This is the whole body of a see-through crawler that a living, Y-shaped muscle drives across a smooth dish of saline. The datum is on the floor under the body's front face, with y to the rear and z up, in mm. The muscle's stem, 1.2 thick, runs from its anchor at (0, 21.2, 2.15) to a fork at (0, 7, 3.2). At the anchor it carries a stiffened pad 1.9 wide, 2.1 long and 0.65 thick. Two branches run on to (±5.4, -0.8, 4.3) and end in strands 0.7 × 0.55, whose length must be adjustable. The muscle pulls 58.5 mN when held and 15 mN once the fork has moved 1.6, and must be stretched again after each pull. Tissue glue sticks to the muscle but can't be relied on to stick to the body. The floor grips equally both ways, and the body presses on it with only 0.33 mN. Twenty are needed a year, each within 45 × 35 × 12 in every pose and harmless to tissue.

With 15 mN left at the end of the pull, the body itself has to bend, so I mould it in one piece in clear silicone of 50 Shore A. Each arm hangs on an upright strip 2 mm high and 0.5 mm thick, both hinge and return spring. At 0.7 mm it would be 2.7 times as stiff.

The floor favours neither direction, so the feet shift the weight. Two trailing fins, 0.5 mm thick and raked 40°, stand up when pushed back and fold when dragged forward, which lowers the tail onto smooth heels. The arms' soles then take more of the weight, so that they can hold.

The tissue is gripped. A keyhole in the tail's web has shoulders for the pad and a 1.1 mm slot for the stem, with barbs below. A hook on each arm has a slot 0.5 mm deep, so a strand can be drawn through and still be pinched. The pinch only locates it: once the slack is drawn through, a bead of tissue glue 1.2 mm across is set on the strand against the hook's outer side, and bears the pull there without having to stick to the silicone.

The mould closes under vacuum to fill the fins, and the soft rubber peels off its undercuts. Faceted studs sit on the arms and on the tail's left prong.

The model, in FreeCAD:

```python
"""Frame. Hub, body, forked tail, fins and both arms, as one moulding."""

import math
import FreeCAD as App
import Part
from FreeCAD import Vector

HUB_ROWS = [(0.3, 0, 4.7, 6.0, 8.5), (1.3, 0, 4.8, 5.8, 8.4), (2.4, 0, 4.6, 5.6, 8.1), (3.6, 0, 4.0, 5.5, 7.5)]
HUB_EDGE = 0.3  # radius round the hub's face
BROW, BROW_LENGTH, BROW_D = Vector(0, 1.2, 8.2), 3.4, 1.5  # ridge across the top of the hub
BROW_STEPS = (-0.98, -0.85, -0.5, 0, 0.5, 0.85, 0.98)  # its round sections, as shares of its half length
BACK_ROWS = [  # roofs the muscle's channel
    (1.4, 0, 3.6, 6.0, 8.3),
    (4.2, 0, 3.7, 5.3, 8.0),
    (7, 0, 3.6, 4.7, 7.2),
    (9.8, 0, 3.3, 4.3, 6.3),
    (12.6, 0, 2.7, 3.9, 5.1),
]
FLANK_ROWS = [  # runs down from the hub to a smooth heel under the web, and ends as a prong of the tail
    (2, 1.5, 1.2, 6.0, 7.3),
    (5, 1.5, 1.3, 5.3, 6.9),
    (8, 1.55, 1.2, 4.6, 6.2),
    (11, 1.55, 1.2, 3.4, 5.3),
    (14, 1.55, 1.2, 2.0, 4.4),
    (17, 1.55, 1.2, 1.3, 3.6),
    (20, 1.45, 1.2, 1.0, 3.0),
    (23, 1.4, 1.1, 0.9, 2.6),
    (26, 1.6, 1.0, 1.3, 2.5),
    (28.6, 1.85, 0.9, 1.6, 2.6),
    (31.2, 2.1, 0.8, 1.9, 2.7),
]
DOME, ARCH, OVAL = (2.5, 4, 0.35), (1.8, 4, 0.25), (2.5, 2.5, 0.5)  # sections: (fullness above, fullness below, height of the widest line)
TAIL_EDGE = 0.25  # radius on the prongs' tips, the end of the back and the web
WEB_FRONT, WEB_REAR, WEB_WIDTH, WEB_UNDER, WEB_OVER = 2, 3, 2.6, 0.9, 0.5
CROTCH, CROTCH_D = 2.2, 2.2  # where the web's hollow rear edge lies, and how it blends into the prongs
PINCH, LEAD_IN = 0.05, 0.3  # what a jaw squeezes the tissue by, and the chamfer at its mouth
JAW_BARB, JAW_SEAT = 0.2, 0.3  # a barb on each of the web's jaws closes under the stem, from this depth below its axis
PRONG_KNOBS = [((-2.6, 29.2, 2.3), 0.8, 0.9, -90), ((-1.3, 24.6, 2.4), 0.9, 0.9, 20)]  # on the left prong: (middle, across, high, lean)
FIN_X, FIN_TOE, FIN_RAKE = 1.55, 11.6, 40  # under each flank: x, y on the floor, degrees off upright
FIN_LENGTH, FIN_D = 6.2, 0.5  # a round whisker that gives 0.08 mN a mm at its toe
FIN_ROOT, FIN_ROOT_D = 0.8, 0.8  # its root flares into the flank
SOLE_S, SOLE_AHEAD, SOLE_WIDTH = 9.8, 0.2, 0.9  # its rear edge: along the arm from the root, and square to that
SOLE_RADIUS, SOLE_ARC, SOLE_EDGE, SOLE_HIGH = 3.5, (3, 29), 0.5, 1.2  # slopes at its rear and front, heights there
ROOT = Vector(2.6, 0.7, 6.8)  # middle of the right arm's flexure
SWEEP, LEAN = 30, 15  # degrees: the arm reaches forward, and its top leans back
PADDLE_LENGTH, PADDLE_WIDTH, PADDLE_MIDDLE, PADDLE_DIP = 12.8, 4.9, (5.9, -2.9), 29
PADDLE_RIM, PADDLE_CROWN = 0.65, 0.3  # thickness at the rim, and what the front bulges beyond it
PADDLE_RIM_ARC = 160  # degrees from the flat back round to the crown
FLEXURE_THICK, FLEXURE_HIGH = 0.5, 2.0  # hinge and return spring: the full swing takes 12 mN in the stem, 14 at 3 MPa
FLEXURE_FROM, FLEXURE_TO = -0.9, 1.2  # s, from inside the hub to inside the paddle
HOOK_S, HOOK_W, HOOK_WIDTH = 3.7, -2.4, 0.8  # its inner face, the middle of its slot, and its size along s
HOOK_WALL, HOOK_BARB = 0.7, 0.2
STUDS = {  # faceted knobs and stumps: (s, w, stand-off toward the front, across, high, lean outward)
    1: [
        (1.3, 1.1, 0, 1.0, 1.1, 45),
        (2.8, 1.0, 0, 1.3, 1.3, 0),
        (4.5, 0.7, 0, 1.4, 1.3, 10),
        (6.4, -0.4, 0, 1.4, 1.2, 25),
        (8.2, -1.6, 0.1, 1.1, 0.9, 40),
        (10.3, -3.1, 0, 1.2, 1.3, 15),
        (10.5, -4.5, 0.5, 1.2, 1.1, 20),
        (11.6, -5.0, 0.1, 0.9, 1.0, 80),
        (9.5, -5.7, 0.4, 0.6, 1.2, 90),
    ],
    -1: [
        (1.2, 0.6, 0, 1.3, 0.7, 0),
        (2.8, 1.3, 0, 1.3, 1.6, 20),
        (4.3, 0.6, 0, 1.2, 1.2, 25),
        (6.3, -0.6, 0, 1.0, 0.6, 30),
        (7.8, -1.4, 0, 1.2, 0.6, 40),
        (9.1, -2.4, 0, 1.0, 0.6, 45),
        (11.1, -4.1, 0.1, 1.1, 1.2, 55),
    ],
}
STUD_SIDES, STUD_FOOT = 6, 0.3  # a stud's facets, and how deep its foot is rooted
STUD_ROWS = [(-0.5, 0.6), (-0.25, 1), (0.2, 1), (0.45, 0.6)]  # (share of its height from the middle, share of its width)
FORK, ANCHOR = Vector(0, 7, 3.2), Vector(0, 21.2, 2.15)  # ends of the stem
STEM_END_D = 1.2  # between the prongs
PAD_FRONT = 1.2
PAD_REAR = 0.9
PAD_WIDTH = 1.9
PAD_CORNER = 0.2
END_WIDTH = 0.7
END_THICK = 0.55
UP = Vector(0, 0, 1)
SIDES = {1: "right", -1: "left"}
FIN_WAY = App.Rotation(Vector(1, 0, 0), FIN_RAKE).multVec(UP)  # from a fin's toe to its root
OUT = App.Rotation(UP, -SWEEP).multVec(Vector(1, 0, 0))  # from the right arm's root to its tip


def plane(origin, x_dir, z_dir):
    """The placement of a plane with this origin, x direction and normal."""
    return App.Placement(origin, App.Rotation(x_dir, z_dir.cross(x_dir), z_dir, "ZXY"))


XZ = plane(Vector(0, 0, 0), Vector(1, 0, 0), Vector(0, -1, 0))
YZ = plane(Vector(0, 0, 0), Vector(0, 1, 0), Vector(1, 0, 0))


def placed(place, shape):
    """A copy of a shape, moved to a placement."""
    return shape.transformed(place.toMatrix())


def mirrored(shape):
    """The twin of a shape on the other side, mirrored in the shape's own frame and then placed."""
    place = shape.Placement
    back = place.inverse()
    twin = shape.copy()
    twin.Placement = App.Placement()
    return placed(place, twin.mirror(back.Base, back.Rotation.multVec(Vector(1, 0, 0))))


def polar(radius, angle):
    """A point in the XY plane, at an angle in degrees from x."""
    return Vector(radius * math.cos(math.radians(angle)), radius * math.sin(math.radians(angle)), 0)


def polygon(points):
    """A closed wire with straight edges."""
    return Part.Wire([Part.makeLine(a, b) for a, b in zip(points, points[1:] + points[:1])])


def slot_face(apart, width):
    """A slot along x, with its middle at the origin and its round ends' centres this far apart."""
    x, r = apart / 2, width / 2
    return Part.Face(Part.Wire([
        Part.makeLine(Vector(-x, -r, 0), Vector(x, -r, 0)),
        Part.Arc(Vector(x, -r, 0), Vector(x + r, 0, 0), Vector(x, r, 0)).toShape(),
        Part.makeLine(Vector(x, r, 0), Vector(-x, r, 0)),
        Part.Arc(Vector(-x, r, 0), Vector(-x - r, 0, 0), Vector(-x, -r, 0)).toShape(),
    ]))


def rounded_rectangle(width, height, radius, middle):
    """A closed wire round a rectangle with round corners."""
    x, y = width / 2 - radius, height / 2 - radius
    corners = []
    for turn, corner in ((0, (x, y, 0)), (90, (-x, y, 0)), (180, (-x, -y, 0)), (270, (x, -y, 0))):
        corners.append([middle + Vector(*corner) + polar(radius, turn + a) for a in (0, 45, 90)])
    edges = []
    for here, after in zip(corners, corners[1:] + corners[:1]):
        edges += [Part.Arc(*here).toShape(), Part.makeLine(here[-1], after[0])]
    return Part.Wire(edges)


def loft(wires, ruled=False):
    """A solid through closed wires."""
    return Part.makeLoft(wires, True, ruled, False, 8)


def sided(v, side):
    """A point or direction of the right side, or its twin on the left."""
    return Vector(side * v.x, v.y, v.z)


def along(start, end):
    """The place of a piece whose z runs from start to end, with its x level."""
    way = (end - start).normalize()
    return plane(start, UP.cross(way).normalize(), way)


def arm_plane(side):
    """The middle plane of an arm: x is s, y is w; z points forward on the right arm and backward on the left."""
    rise = App.Rotation(OUT, -LEAN).multVec(UP)
    return plane(sided(ROOT, side), sided(OUT, side), sided(OUT, side).cross(sided(rise, side)))


def sections(rows, form, count=16):
    """Rounded sections across y, one for each row. A fullness of 2 is an ellipse, 4 is nearly square."""
    above, below, widest = form
    wires = []
    for y, x, width, low, top in rows:
        mid, points = low + widest * (top - low), []
        for k in range(count):
            c, s = math.cos(k * math.tau / count), math.sin(k * math.tau / count)
            power, high = (above, top - mid) if s > 0 else (below, mid - low)
            r = (abs(c) ** power + abs(s) ** power) ** (-1 / power)
            points.append(Vector(x + r * c * width / 2, y, mid + r * s * high))
        curve = Part.BSplineCurve()
        curve.interpolate(Points=points, PeriodicFlag=True, Parameters=[float(k) for k in range(count + 1)])
        wires.append(Part.Wire([curve.toShape()]))
    return wires


def rounded(row, radius):
    """Rows that close an end with a round edge; a negative radius closes it toward -y."""
    y, x, width, low, top = row
    steps = [(radius * math.sin(a), abs(radius) * (1 - math.cos(a))) for a in map(math.radians, (0, 25, 50, 75))]
    return [(y + on, x, width - 2 * inset, low + inset, top - inset) for on, inset in steps]


def stud(across, high):
    """A faceted knob along z, with its middle at the origin."""
    wires = []
    for k, (level, width) in enumerate(STUD_ROWS):
        z = level * high - (STUD_FOOT if k == 0 else 0)
        radius = width * across / 2 / math.cos(math.pi / STUD_SIDES)
        wires.append(polygon([polar(radius, i * 360 / STUD_SIDES) + Vector(0, 0, z) for i in range(STUD_SIDES)]))
    return loft(wires, ruled=True)


def paddle():
    """An elliptic leaf along x, with a flat back, a round rim and a crowned front toward +z."""
    r, flat = PADDLE_RIM / 2, (PADDLE_WIDTH - PADDLE_RIM) / 2
    back = Vector(0, -r, 0)
    rim = [Vector(flat, 0, 0) + polar(r, a - 90) for a in (0, PADDLE_RIM_ARC / 2, PADDLE_RIM_ARC)]
    top = Vector(0, r + PADDLE_CROWN, 0)
    crown = Part.BSplineCurve()
    crown.interpolate(Points=[rim[-1], top], InitialTangent=polar(1, PADDLE_RIM_ARC), FinalTangent=Vector(-1, 0, 0))
    profile = Part.Face(Part.Wire([
        Part.makeLine(back, rim[0]),
        Part.Arc(*rim).toShape(),
        crown.toShape(),
        Part.makeLine(top, back),
    ]))
    leaf = placed(YZ, profile).revolve(Vector(0, 0, 0), UP, 360)
    stretch = App.Matrix()
    stretch.A11 = PADDLE_LENGTH / PADDLE_WIDTH
    return leaf.transformGeometry(stretch)


def hook():
    """The right arm's hook, in that arm's plane. Its section is drawn along w and off the paddle's back."""
    half, gap = END_WIDTH / 2, END_THICK - PINCH
    out, mouth = gap + HOOK_WALL, -half - HOOK_BARB - LEAD_IN
    points = [
        (half, gap), (half, -PADDLE_RIM / 2), (half + 2 * HOOK_WALL, -PADDLE_RIM / 2), (half + HOOK_WALL, out), (mouth, out),
        (mouth, gap - HOOK_BARB + LEAD_IN), (mouth + LEAD_IN, gap - HOOK_BARB), (-half, gap - HOOK_BARB), (HOOK_BARB - half, gap),
    ]
    claw = Part.Face(polygon([Vector(x, y, 0) for x, y in points])).extrude(Vector(0, 0, HOOK_WIDTH))
    outer = [e for e in claw.Edges if abs(e.CenterOfMass.y - out) < 1e-4 and e.BoundBox.ZLength > HOOK_WIDTH / 2]
    claw = claw.makeFillet(LEAD_IN, outer)
    return placed(plane(Vector(HOOK_S + HOOK_WIDTH, HOOK_W, -PADDLE_RIM / 2), Vector(0, 1, 0), Vector(-1, 0, 0)), claw)


def sole():
    """The right arm's sole. Its section is drawn forward and up from its rear edge, which lies on the floor."""
    forward = OUT.cross(UP)
    edge = Vector(ROOT.x, ROOT.y, 0) + OUT * SOLE_S + forward * SOLE_AHEAD
    rear, front = SOLE_ARC
    start = polar(SOLE_RADIUS, rear - 90)
    run = [polar(SOLE_RADIUS, a - 90) - start for a in (rear, (rear + front) / 2, front)]
    corners = [run[-1], Vector(run[-1].x - PADDLE_RIM / 2, SOLE_HIGH, 0), Vector(0, SOLE_EDGE, 0), run[0]]
    edges = [Part.Arc(*run).toShape()] + [Part.makeLine(a, b) for a, b in zip(corners, corners[1:])]
    ski = Part.Face(Part.Wire(edges)).extrude(Vector(0, 0, SOLE_WIDTH))
    return placed(plane(edge + OUT * (SOLE_WIDTH / 2), forward, -OUT), ski)


def fin():
    """The right fin, cut off at the floor, which leaves its toe a sharp rear edge."""
    whisker = Part.makeCylinder(FIN_D / 2, FIN_D + FIN_LENGTH, Vector(0, 0, -FIN_D))
    whisker = whisker.fuse(Part.makeCone(FIN_D / 2, FIN_ROOT_D / 2, FIN_ROOT, Vector(0, 0, FIN_LENGTH)))
    whisker = placed(plane(Vector(FIN_X, FIN_TOE, 0), Vector(1, 0, 0), FIN_WAY), whisker)
    return whisker.cut(Part.makeBox(4, 4, 4, Vector(FIN_X - 2, FIN_TOE - 2, -4)))


def web():
    """The bridge between the prongs, placed like the stem: z runs forward from the anchor, y upward."""
    bridge = Part.makeBox(WEB_WIDTH, WEB_OVER + WEB_UNDER, WEB_FRONT + WEB_REAR, Vector(-WEB_WIDTH / 2, -WEB_UNDER, -WEB_REAR))
    bridge = bridge.makeFillet(TAIL_EDGE, [e for e in bridge.Edges if e.BoundBox.XLength > WEB_WIDTH / 2])
    hollow = Part.makeCylinder(CROTCH_D / 2, 2 * WEB_WIDTH, Vector(0, -CROTCH - CROTCH_D / 2, -WEB_WIDTH))
    return bridge.cut(placed(XZ, hollow))


def anchor_room():
    """The keyhole in the web, placed like the stem: a slot between barbed jaws, and a pocket for the pad from below, both with a lead-in."""
    slot = STEM_END_D - 2 * PINCH
    throat = slot / 2 - JAW_BARB
    jaw = [(slot / 2, 0), (slot / 2, -JAW_SEAT), (throat, -JAW_SEAT - JAW_BARB), (throat, LEAD_IN - WEB_UNDER), (throat + 2 * LEAD_IN, -LEAD_IN - WEB_UNDER)]
    upright = XZ * App.Placement(Vector(0, WEB_FRONT, 0), App.Rotation(UP, 90))
    room = placed(upright, slot_face(2 * WEB_FRONT, slot).extrude(Vector(0, 0, -2 * WEB_UNDER)))
    points = [(-x, y) for x, y in jaw] + jaw[::-1]
    jaws = Part.Face(polygon([Vector(x, y, PAD_FRONT / 2) for x, y in points])).extrude(Vector(0, 0, WEB_FRONT))
    # The pocket's lead-in runs out through the heels
    wires = []
    for depth, flare in ((0, 0), (WEB_UNDER - LEAD_IN, 0), (WEB_UNDER + 3 * LEAD_IN, 2 * LEAD_IN)):
        middle = Vector(0, (PAD_FRONT - PAD_REAR) / 2, depth)
        wires.append(placed(XZ, rounded_rectangle(PAD_WIDTH + 2 * flare, PAD_FRONT + PAD_REAR + 2 * flare, PAD_CORNER + flare, middle)))
    return room.fuse(jaws).fuse(loft(wires, ruled=True)).removeSplitter()


paddle_place = arm_plane(1) * App.Placement(Vector(*PADDLE_MIDDLE, 0), App.Rotation(UP, -PADDLE_DIP))
right_paddle = placed(paddle_place, paddle())
right_side = [right_paddle, placed(arm_plane(1), hook()), sole(), fin()]
bridge, keyhole = placed(along(ANCHOR, FORK), web()), placed(along(ANCHOR, FORK), anchor_room())
knobs = []
for middle, across, high, lean in PRONG_KNOBS:
    knobs.append(placed(App.Placement(Vector(*middle), App.Rotation(Vector(0, 1, 0), lean)), stud(across, high)))
for side in SIDES:
    for s, w, forward, across, high, lean in STUDS[side]:
        turn = App.Rotation(UP, -lean) * App.Rotation(Vector(1, 0, 0), -90)
        knobs.append(placed(arm_plane(side) * App.Placement(Vector(s, w, side * forward), turn), stud(across, high)))

# Flanks and prongs
flank = loft(sections(FLANK_ROWS, OVAL))
flank = flank.fuse(loft(sections(rounded(FLANK_ROWS[-1], TAIL_EDGE), OVAL)))
frame = flank.fuse(mirrored(flank))
# Hub and its brow
frame = frame.fuse(loft(sections(HUB_ROWS, DOME)))
frame = frame.fuse(loft(sections(rounded(HUB_ROWS[0], -HUB_EDGE), DOME)))
rings = []
for share in BROW_STEPS:
    ring = Part.Wire([Part.makeCircle(BROW_D / 2 * math.sqrt(1 - share ** 2))])
    rings.append(placed(plane(BROW + Vector(share * BROW_LENGTH / 2, 0, 0), -UP, Vector(1, 0, 0)), ring))
frame = frame.fuse(loft(rings))
# Back
frame = frame.fuse(loft(sections(BACK_ROWS, ARCH)))
frame = frame.fuse(loft(sections(rounded(BACK_ROWS[-1], TAIL_EDGE), ARCH)))
# Web, with the keyhole for the end of the muscle's stem
frame = frame.fuse(bridge)
frame = frame.cut(keyhole)
# On each side: an upright flexure, a paddle with its hook, sole and studs, and a fin
for side in SIDES:
    way = sided(OUT, side)
    flexure = slot_face(FLEXURE_HIGH - FLEXURE_THICK, FLEXURE_THICK).extrude(Vector(0, 0, FLEXURE_TO - FLEXURE_FROM))
    frame = frame.fuse(placed(plane(sided(ROOT, side) + way * FLEXURE_FROM, UP, way), flexure))
for feature in right_side:
    frame = frame.fuse(feature)
    frame = frame.fuse(mirrored(feature))
frame = frame.fuse(knobs)

result = frame.removeSplitter()
Part.show(result)
```
